A servo motor's rotor turns on this part at up to 6000 rpm, and a belt pulley sits on its end; 20,000 a year. With stations from the mounting face, rearward positive: the pulley needs 11 j6 from -22.7 with a 4 × 4 × 16 key, an M4 thread 10 deep and a shoulder at 0; bearings of 15 and 12 mm bore sit at 6.5 to 17.5 and 93 to 101, with inner rings 21.4 and 17.1 mm outside, and the front one must be locked; a steel core of 18.1 mm bore with a 2.94 mm wide tab fills 26 to 76.8, between two pressed rings of 18 mm bore and 3 mm width; and an encoder of 8 mm bore has its set screw at 133. Key, tab and set screw share one angle. Peak torque is 4.74 Nm, and the belt pulls 265 N at -11.35.

The belt bends the 11 mm end with 265 × 11.35 = 3.0 Nm at its shoulder, or 23 MPa. At the keyway the 8.5 mm circle left takes 39 MPa of shear. C45 bright bar carries both without hardening, so the shaft is turned, with its seats ground.

Diameters fall both ways from a 20 mm collar, so every part slides on from its own end. The collar stops the front bearing on one side and the first ring on the other. A groove at 5.4 to 6.5 takes a circlip that locks the bearing.

The core's seat is 18.04 mm: loose for the core, which is bonded, and 0.04 tight for the rings. A 3 mm groove runs out of the seat's rear end, so the tab can enter. Keyway, groove and the 0.5 mm flat for the set screw are milled in one line, which ties the encoder to the magnets.

CAD program (build123d, mm):

```python
"""Shaft."""

import math
from build123d import *

core_draft = 2
lead_in = 0.5
front_bearing, front_bearing_at = (15, 21.4, 35, 11), 6.5  # 6202 C3, sealed, in a J6 seat: bore, inner ring, outside, width
front_bearing_end = front_bearing_at + front_bearing[3]
rear_bearing, rear_bearing_at = (12, 17.1, 28, 8), 93  # 6001 C3, sealed
stack_at = 26
stack_l = 50.8
stack_end = stack_at + stack_l
shaft_d, shaft_out, end_thread = 11, 22.7, 10
key_w = 4
key_l = 16
key_from = -22
keyway_depth = 2.5
keyway_w = key_w - 0.02  # N9
journal_fit, journal_from, collar_d, rear_shoulder_d = 0.01, 0, 20, 15  # m5 journals; the shoulder for hubs is level with the mounting face
shaft_groove_d = 14.3
shaft_groove_w = 1.1
ring_bore = 18
ring_t = 3
core_seat_d = ring_bore + 0.04
core_seat_from, core_seat_end = stack_at - ring_t, stack_end + ring_t + 1
spline_w, spline_depth = 3, 1.2  # groove that keys the rotor sheets
stub_d, stub_play, stub_from, shaft_end, flat_depth, flat_l, centre_depth = 8, 0.02, 102, 135, 0.5, 6, 2.2
DOWN = (Align.CENTER, Align.CENTER, Align.MAX)


def lean(height, angle=core_draft):
    return height * math.tan(math.radians(angle))


def half_section(*points):
    """A sketch of (radius, height) points, to be revolved about z."""
    with BuildSketch(Plane.XZ) as section:
        Polygon(*points, align=None)
    return section.sketch


def band(bore, outside, start, end):
    """The half section of a plain ring."""
    return half_section((bore / 2, start), (outside / 2, start), (outside / 2, end), (bore / 2, end))


front_steps = [(shaft_d, -shaft_out), (front_bearing[0] + journal_fit, journal_from), (collar_d, front_bearing_end)]  # diameter, where it starts
rear_steps = [(stub_d - stub_play, shaft_end), (rear_bearing[0] + journal_fit, stub_from), (rear_shoulder_d, rear_bearing_at), (core_seat_d, core_seat_end), (collar_d, core_seat_from)]


def stepped(steps, way):
    """The (radius, station) outline of shaft steps, from the shaft's end inward, each with its lead-in."""
    points, below = [], 0
    for d, at in steps:
        edge = min(lead_in, (d / 2 - below) / 4)
        points += [(below, at), (d / 2 - edge, at), (d / 2, at + way * edge)]
        below = d / 2
    return points


with BuildPart() as shaft:
    revolve(half_section(*stepped(front_steps, 1), *stepped(rear_steps, -1)[::-1]), Axis.Z)
    revolve(half_section((0, -shaft_out), (2.6, -shaft_out), (2, 1 - shaft_out), (2, end_thread - shaft_out), (3.3 / 2, end_thread - shaft_out),
                         (3.3 / 2, end_thread + 2 - shaft_out), (0, end_thread + 3 - shaft_out)), Axis.Z, mode=Mode.SUBTRACT)
    revolve(half_section((0, shaft_end), (lean(centre_depth, 30), shaft_end), (0, shaft_end - centre_depth)), Axis.Z, mode=Mode.SUBTRACT)
    revolve(band(shaft_groove_d, collar_d, front_bearing_at - shaft_groove_w, front_bearing_at), Axis.Z, mode=Mode.SUBTRACT)
    with BuildSketch(Plane.YZ.offset(shaft_d / 2 - keyway_depth)), Locations((0, key_from + key_l / 2)):
        SlotOverall(key_l, keyway_w, rotation=90)
    extrude(amount=key_w, mode=Mode.SUBTRACT)
    with BuildSketch(Plane.YZ.offset(ring_bore / 2 - spline_depth)), Locations((0, (stack_at + core_seat_end) / 2)):
        SlotCenterToCenter(core_seat_end - stack_at, spline_w, rotation=90)
    extrude(amount=spline_w, mode=Mode.SUBTRACT)
    with Locations((stub_d - flat_depth, 0, shaft_end)):
        Box(stub_d, stub_d, flat_l, align=DOWN, mode=Mode.SUBTRACT)

result = shaft.part
```
